This is the first phalanx of a robot finger, between the knuckle drive and the fingertip. Datum: knuckle axis Y at the origin, z toward the tip, palm toward −x.

- Knuckle: splined shaft, 16 teeth of module 0.3, with a flat 2.2 mm from the axis toward the back (+x), which clocks it to the finger. Its ends, bevelled by 0.4 mm, are at y = ±8.8. Pressed in. It carries 6.1 N m.
- The drive housing and a 10 mm long loose dowel sit inside, within |y| = 5.2. Two bronze journals on the shaft reach y = ±5.38. The dowel is 2 mm thick and lies 5.4 mm from the knuckle axis; as the knuckle bends its 80°, the dowel passes from above the axis to z = 0.7 at the back. The segment must keep the dowel in.
- One degree past open, two stops on the housing meet it along z = 0.7, out to x = 8.6.
- Outer pivot: z = 35.7; pin 3.97 mm, ends at y = ±6.8. Load 390 N a side.
- The fingertip's tongue is 10.3 mm wide, or 10.4 mm over the flanges of its pivot bushes, with a 5 mm radius and bends 77° toward the palm.
- A link up to 6.3 mm wide and a flat sensor lead run through the inside.
- 6 mm screw heads, 1 mm high, close both pivots and must clear the neighbouring fingers.
- Neighbouring fingers: 21.7 mm pitch.
- Yearly need: 8,000.

With a drive at one end, a tongue at the other and a link between them, the segment has to be a shell. At 8,000 a year it is die-cast in A380. One core forms the hollow from the root, and another forms the fork.

The root is 19.6 mm wide, which leaves 2.1 mm to the next finger. Inside, its walls stand 5.45 mm from the middle, just past the journals at 5.38 and the dowel's ends at 5.0, so they keep it in. At full bend they still cover nearly two thirds of the dowel's end. Each cheek holds 3.35 mm of the splined shaft and, less the bevel at the shaft's end, grips its teeth at full height over 2.95 mm. The lower edge on the back lands on the housing's stops.

The fork's gap widens by draft to 10.66 mm at the pivot, 0.18 mm clear of the tongue on each side and 0.13 mm clear of its bush flanges, which set the side play. Under the recessed screw head 1.47 mm of cheek remains, or 1.17 mm beside the reamed hole's lead-in. There the pin presses with 390 / (4 × 1.17) = 83 MPa, about half the alloy's yield. The fork's floor is cut away on the palm side, where the link passes.

The model, in build123d:

```python
"""Inner segment of a finger. With thumb = True the same functions make the thumb's, whose groove and side pockets lie under a rubber bellows."""

import functools
import math
from build123d import *

DRAFT = 1.0
LEAD_IN = 0.3
PRESSURE = 20.0
SPLINE_MODULE = 0.3
SPLINE_TEETH = 16
SPLINE_FLAT = 2.2
SPLINE_PILOT = 4.3
SPLINE_PRESS = 0.01
SPLINE_ROOT_R, SPLINE_TIP_R, SPLINE_BORE_R, SPLINE_GROOVE_R = (SPLINE_MODULE * (SPLINE_TEETH / 2 + share) for share in (-1.25, 1, -0.5, 1.15))
AXLE_HALF = 8.8
CRANK = (4.75, 133.0)
LINK_HALF = 1.8
FINGER_LEAN = 9.5
FINGER_L = 35.7
DRIVE_TILT = 8.0  # the knuckle drives dip so many degrees toward the palm
FINGER_OPEN = FINGER_LEAN + DRIVE_TILT
PIVOT_D = 4.0
PIVOT_HALF = 6.8
PIVOT_SEAT_D = 6.5
FORK_FLOOR = -6.2
FORK_HALF = 5.25
FINGER_INNER = [(-6, -10.4, 9.0, 9.8, 2.8, 3.0), (2, -9.8, 9.0, 9.8, 2.8, 3.0), (13, -8.1, 9.0, 9.0, 2.6, 2.8), (21, -6.7, 9.0, 8.2, 2.6, 2.6), (30, -5.9, 9.1, 7.7, 2.7, 2.6), (42, -5.5, 9.2, 7.6, 2.8, 2.6)]
THUMB_INNER = [(-6, -6.6, 9.0, 9.8, 3.2, 3.0), (2, -6.4, 9.2, 9.8, 3.2, 3.0), (14, -6.1, 10.2, 9.4, 2.4, 2.5), (26, -6.4, 11.9, 9.6, 2.3, 2.3), (39, -5.9, 13.1, 9.1, 2.45, 2.3), (50, -5.7, 13.0, 8.9, 2.5, 2.3)]
ROOT_R, ROOT_EDGE, ROOT_RELIEF = 4.4, 0.7, ((-4.5, 1.5), (-5.7, 7.7), (-8.3, 13.2))
ROOT_ROOM = (-6.8, -4.6, 7.5, 5.45)  # palm side in a finger and in the thumb, back, half width
LINK_RAMP = (((-5.35, -7.4), (-4.0, -10.2)), ((-5.15, -4.1), (-4.15, -8.3)))  # the fork's edge on the palm side, and the room for the link's bow below it, in a finger and in the thumb
ROOT_LIP = (12.0, 9.0)  # where the palm wall ends bluntly, in a finger and in the thumb
FINGER_CHEEK = ((-6.0, -6.1), (-3.9, -3.6), (-3.65, 0.6), (-1.5, 3.6), (3.0, 4.9), (7.0, 2.7), (8.8, -0.8))
THUMB_CHEEK = ((-6.4, -4.1), (-4.5, -2.4), (-4.2, 0.6), (-1.5, 4.0), (2.0, 4.35), (7.0, 2.3), (11.4, -1.2))
PIN_SCALLOP = (3.2, 0.5)  # in the cheek that the crank pin passes on its way in: diameter, and how far its centre lies outside the pin
FORK_LIPS, TAIL_CORNER = (((7.1, FORK_FLOOR), (8.7, -4.2)), ((4.0, FORK_FLOOR), (6.5, -3.2))), 1.0
THUMB_POCKET = ((-3.0, 7.5), (6.0, 22.0), 6.7)  # in both sides of the thumb, under the bellows: x, z, and the floor's y
SWING_AT = (-8.2, 12.5, 61.6)
SWING_YAW = 20.5
BEND_OUT = 31.4
THUMB_ROLL = 14.0
THUMB_LEAN = 33.0
THUMB_L = 42.8
BEAD_Z = (25.0, 26.3)
BEAD_H = 0.6


def polar(radius, angle):
    return radius * math.cos(math.radians(angle)), radius * math.sin(math.radians(angle))


def swung(x, z, angle):
    return polar(math.hypot(x, z), math.degrees(math.atan2(z, x)) + angle)


def tan(angle):
    return math.tan(math.radians(angle))


def along(rows, at, keys=None):
    """The row at that place, on curves that pass through the given rows and never overshoot them."""
    keys = keys or [row[0] for row in rows]
    rates = [[(v - u) / (t - s) for u, v in zip(a, b)] for a, b, s, t in zip(rows, rows[1:], keys, keys[1:])]
    slopes = [rates[0], *([2 * p * q / (p + q) if p * q > 0 else 0 for p, q in zip(a, b)] for a, b in zip(rates, rates[1:])), rates[-1]]
    k = max(min(sum(key <= at for key in keys) - 1, len(rows) - 2), 0)
    h = keys[k + 1] - keys[k]
    t = max(min((at - keys[k]) / h, 1), 0)
    return [(1 + 2 * t) * (1 - t) ** 2 * a + t * (1 - t) ** 2 * h * p + t * t * (3 - 2 * t) * b + t * t * (t - 1) * h * q for a, b, p, q in zip(rows[k], rows[k + 1], slopes[k], slopes[k + 1])]


def oval(angle, fullness):
    """A point of the unit superellipse: fullness 2 is a circle, 4 a square with round corners."""
    c, s = polar(1, angle)
    r = (abs(c) ** fullness + abs(s) ** fullness) ** (-1 / fullness)
    return r * c, r * s


def hoop(points):
    return Wire([Edge.make_spline([Vector(p) for p in points], periodic=True, parameters=list(range(len(points) + 1)))])


def limb(rows, count):
    """A smooth solid along Z through a table of sections."""
    run = [0]
    for a, b in zip(rows, rows[1:]):
        run.append(run[-1] + math.hypot(b[0] - a[0], max(abs(v - u) for u, v in zip(a[1:4], b[1:4]))))
    sections = []
    for k in range(count):
        z, palm, back, half, *fullness = along(rows, run[-1] * k / (count - 1), run)
        ring = [oval(a, fullness[polar(1, a)[0] > 0]) for a in range(165, 525, 15)]
        sections.append(hoop([((palm + back) / 2 + u * (back - palm) / 2, v * half, z) for u, v in ring]))
    return Solid.make_loft(sections)


def side_face(*runs):
    """A face in the XZ plane. Each run is a corner (x, z), or a list of points that a smooth curve joins."""
    edges, chain = [], [[Vector(x, 0, z) for x, z in (run if isinstance(run, list) else [run])] for run in runs]
    for run, following in zip(chain, chain[1:] + chain[:1]):
        if len(run) > 1:
            edges.append(Edge.make_three_point_arc(*run) if len(run) == 3 else Edge.make_spline(run))
        if (run[-1] - following[0]).length > 1e-6:
            edges.append(Edge.make_line(run[-1], following[0]))
    return Face(Wire(edges))


def across(face, y0, y1):
    """A side profile drawn out along Y."""
    return Solid.extrude(face.moved(Pos(0, y0, 0)), (0, y1 - y0, 0))


def plan_face(points, radius=0.0, x=0.0):
    """A face across the palm through corners (y, z)."""
    face = Face(Wire.make_polygon([(x, y, z) for y, z in points]))
    return face.fillet_2d(radius, face.vertices()) if radius else face


def drafted(face, direction, draft=DRAFT):
    """A face drawn out and narrowing by the draft."""
    direction = Vector(direction)
    face = face if face.normal_at().dot(direction) > 0 else -face
    return Solid.extrude_taper(face, direction, draft)


def rod(diameter, start, end, end_diameter=None):
    start, end = Vector(start), Vector(end)
    plane, length = Plane(start, z_dir=end - start), (end - start).length
    return Solid.make_cone(diameter / 2, end_diameter / 2, length, plane) if end_diameter else Solid.make_cylinder(diameter / 2, length, plane)


def block(xs, ys, zs):
    return Solid.make_box(xs[1] - xs[0], ys[1] - ys[0], zs[1] - zs[0], Plane((xs[0], ys[0], zs[0])))


def turned(profile):
    """A solid of revolution about Z from corners (radius, z)."""
    return Solid.revolve(side_face(*profile), 360, Axis.Z)


def point(place, x=0.0, y=0.0, z=0.0):
    return (place * Pos(x, y, z)).position


def flexed(angle):
    """A turn toward the palm about a joint's axis."""
    return Rot(0, -angle, 0)


SWING_BASE = Pos(*SWING_AT)
CARRIER = SWING_BASE * Rot(0, 0, -SWING_YAW)
BEND_ON_CARRIER = Rot(THUMB_ROLL, 0, 0) * Location(Plane((-BEND_OUT, 0, 0), x_dir=(0, 0, -1), z_dir=(-1, 0, 0)))
BEND = CARRIER * BEND_ON_CARRIER
THUMB = BEND * flexed(THUMB_LEAN)


def bore(at, into, diameter, depth, **more):
    return {"at": Vector(at), "along": Vector(into).normalized(), "d": diameter, "depth": depth, **more}


def drilled(hole):
    """The room of a drilled hole, with its thread at the major diameter, its countersink and the drill's point."""
    r, depth = hole.get("ream", hole["d"]) / 2, hole["depth"]
    wide = hole.get("tap", 2 * r) / 2
    mouth = [(hole["countersink"] / 2 + 0.5, -0.5), (wide, hole["countersink"] / 2 - wide)] if "countersink" in hole else [(wide, -0.5)]
    thread = [(wide, hole["tap_depth"]), (r, hole["tap_depth"])] if "tap" in hole else []
    seam = hole["along"].cross(Vector(0, 0, 1)) if abs(hole["along"].Z) < 0.9 else None
    return turned([(0, -0.5), *mouth, *thread, (r, depth), (0, depth + r * tan(31))]).moved(Location(Plane(hole["at"], x_dir=seam, z_dir=hole["along"])))


def spline_face(root, tip, play):
    """Involute teeth between two radii, with the flat toward +X. The play is on each flank and on the flat."""
    pressure = math.radians(PRESSURE)
    base, involute = SPLINE_MODULE * SPLINE_TEETH / 2 * math.cos(pressure), lambda angle: math.tan(angle) - angle
    half = lambda r: math.degrees(math.pi / 2 / SPLINE_TEETH + involute(pressure) - involute(math.acos(min(base / r, 1))) + play / r)
    radii = (SPLINE_BORE_R, (SPLINE_BORE_R + tip) / 2, tip)
    rising, falling = ([polar(r, side * half(r)) for r in radii] for side in (-1, 1))
    with BuildSketch() as tooth:
        with BuildLine():
            ThreePointArc(*rising)
            ThreePointArc(rising[-1], (tip, 0), falling[-1])
            ThreePointArc(*falling)
            Polyline(falling[0], (0, 0), rising[0])
        make_face()
    with BuildSketch() as section:
        Circle(root)
        add([tooth.face().rotate(Axis.Z, k * 360 / SPLINE_TEETH) for k in range(SPLINE_TEETH)])
        split(bisect_by=Plane.YZ.offset(SPLINE_FLAT + play), keep=Keep.BOTTOM)
    return section.face()


def spline_hole(play):
    """A sliding spline is clear over the tips; a pressed one grips them too, which centres it."""
    return spline_face(SPLINE_BORE_R, SPLINE_GROOVE_R if play > 0 else SPLINE_TIP_R + play, play / 2)


def root_cutter(thumb):
    """All that lies under the lower edge of an inner segment. On the back, that edge is the open stop."""
    *curve, corner = ROOT_RELIEF
    turn = FINGER_OPEN - THUMB_LEAN if thumb else 0
    near, far = (swung(x, ROOT_EDGE, turn) for x in (ROOT_R + 0.9, 16))
    return across(side_face((-16, corner[1] + 1.5), [corner, *curve[::-1]], [polar(ROOT_R, 184), polar(ROOT_R, 270), polar(ROOT_R, 350 + turn)], near, far, (far[0], -30), (-16, -30)), -16, 16)


def room_section(z, palm, back, half, palm_r, back_r):
    face = Face(Wire.make_polygon([(palm, -half, z), (back, -half, z), (back, half, z), (palm, half, z)]))
    face = face.fillet_2d(palm_r, [v for v in face.vertices() if abs(v.X - palm) < 1e-6])
    return face.fillet_2d(back_r, [v for v in face.vertices() if abs(v.X - back) < 1e-6]).outer_wire()


def root_room(thumb):
    """The hollow of an inner segment, which a core forms from the root"""
    palm, (back, half), length = ROOT_ROOM[thumb], ROOT_ROOM[2:], THUMB_L if thumb else FINGER_L
    room = Solid.make_loft([room_section(-8, palm - 2.6, back + 0.15, half + 0.08, 0.5, 0.5), room_section(8, palm, back - 0.05, half - 0.08, 2.0, 0.6), room_section(length - 4, -4.2, back - 0.7, half - 0.5, 2.6, 2.0)], ruled=True)
    lip = [room_section(z, palm - 5, palm + 3, half - inset, 0.5, 0.5) for z, inset in ((-8, 0.1), (ROOT_LIP[thumb], 0.5))]
    return room.fuse(Solid.make_loft(lip, ruled=True))


def fork_cutter(thumb):
    """All that lies over the upper edge of an inner segment, with the fork's gap."""
    length, cheek = (THUMB_L, THUMB_CHEEK) if thumb else (FINGER_L, FINGER_CHEEK)
    notch, foot, *arc = [(x, z + length) for x, z in cheek]
    top = across(side_face((-16, notch[1] - 1), notch, foot, arc, (16, arc[-1][1] - 2), (16, length + 30), (-16, length + 30)), -16, 16)
    floor, (edge, ramp_foot, heel, lip) = length + FORK_FLOOR, ((x, z + length) for x, z in LINK_RAMP[thumb] + FORK_LIPS[thumb])
    bed = across(side_face((-16, edge[1]), edge, (-1.0, floor), heel, lip, (16, lip[1]), (16, length + 30), (-16, length + 30)), -16, 16)
    gap = Solid.extrude(plan_face([(-FORK_HALF, floor - 2), (FORK_HALF, floor - 2), (FORK_HALF + 0.16, length + 8), (-FORK_HALF - 0.16, length + 8)], x=-15), (30, 0, 0))
    ramp = across(side_face((edge[0] - 0.3, edge[1] + 0.6), ramp_foot, (0, ramp_foot[1]), (0, floor + 0.5)), -LINK_HALF - 0.3, LINK_HALF + 0.3)
    (x, z), side = polar(CRANK[0] + PIN_SCALLOP[1], CRANK[1]), pin_side("thumb")
    scallop = [rod(PIN_SCALLOP[0], (x, side * (FORK_HALF - 1), length + z), (x, side * 15, length + z))] if thumb else []
    return top.fuse((bed & gap).cut(*tail_corners(FORK_HALF + 0.07, lip[1] if thumb else floor, TAIL_CORNER + 0.2, thumb)), ramp, *scallop)


def tail_corners(half, z, radius, thumb):
    """What is left in the two corners when the tongue's tail, or its notch in the fork, is rounded."""
    corners = []
    for side in (1, -1):
        y, outer = side * (half - radius), side * (half + 0.3)
        square = block((6.5 if thumb else 5.0, 16), sorted((y + side * 0.05, outer)), (z - 0.3, z + radius - 0.05))
        corners.append(square.cut(rod(2 * radius + 0.1, (4, y, z + radius), (17, y, z + radius))))
    return corners


def thumb_ring(z, grow, place=THUMB):
    """A ring round the thumb's inner segment."""
    _, palm, back, half, *fullness = along(THUMB_INNER, z)
    ring = [oval(a, fullness[polar(1, a)[0] > 0]) for a in range(285, 645, 15)]
    return hoop([point(place, (palm + back) / 2 + u * ((back - palm) / 2 + grow), v * (half + grow), z) for u, v in ring])


def cuff_groove():
    """Holds the bead of the bellows' cuff"""
    (low, high), depth = BEAD_Z, BEAD_H
    rings = [thumb_ring(z, grow, Pos()) for z, grow in ((low - depth, depth), (low, -depth), (high, -depth), (high + depth, depth))]
    return block((-16, 20), (-16, 16), (low - 0.9 * depth, high + 0.9 * depth)).cut(Solid.make_loft(rings, ruled=True))


def thumb_pocket(side):
    (x0, x1), (z0, z1), floor = THUMB_POCKET
    face = side_face((x0, z0), (x1, z0), (x1, z1), (x0, z1))
    return drafted(face.fillet_2d(2.0, face.vertices()).moved(Pos(0, side * floor, 0)), (0, side * 4, 0), -5 * DRAFT)


@functools.cache
def inner_body(thumb):
    """An inner segment as the two halves of its die form it."""
    with BuildPart() as body:
        add(limb(THUMB_INNER if thumb else FINGER_INNER, 12))
        for side in (1, -1):
            for z, floor in ((0, AXLE_HALF), (THUMB_L if thumb else FINGER_L, PIVOT_HALF)):
                add(rod(PIVOT_SEAT_D, (0, side * floor, z), (0, side * (floor + 4), z), PIVOT_SEAT_D + 0.3), mode=Mode.SUBTRACT)
        if thumb:
            add([cuff_groove(), thumb_pocket(1), thumb_pocket(-1)], mode=Mode.SUBTRACT)
    return body.part


def inner_casting(thumb):
    with BuildPart() as casting:
        add(inner_body(thumb))
        for core in (root_cutter(thumb), root_room(thumb), fork_cutter(thumb)):
            add(core, mode=Mode.SUBTRACT)
    return casting.part


def inner_holes(thumb):
    """The pilot of the axle's spline and the pivot's hole, from the little finger's side."""
    return [bore((0, -AXLE_HALF, 0), (0, 1, 0), SPLINE_PILOT, 2 * AXLE_HALF + 2, countersink=2 * (SPLINE_BORE_R + LEAD_IN)),
            bore((0, -PIVOT_HALF, THUMB_L if thumb else FINGER_L), (0, 1, 0), PIVOT_D - 0.2, 2 * PIVOT_HALF + 2, ream=PIVOT_D, countersink=PIVOT_D + 2 * LEAD_IN)]


def pin_side(kind):
    """The side of the tongue from which the link's pin goes in: the thumb faces the fingers."""
    return -1 if kind == "thumb" else 1


thumb = False

with BuildPart() as segment:
    add(inner_casting(thumb))
    for hole in inner_holes(thumb):
        add(drilled(hole), mode=Mode.SUBTRACT)
    extrude(Plane.XZ * spline_hole(-SPLINE_PRESS), amount=AXLE_HALF + 0.5, both=True, mode=Mode.SUBTRACT)

result = segment.part
```
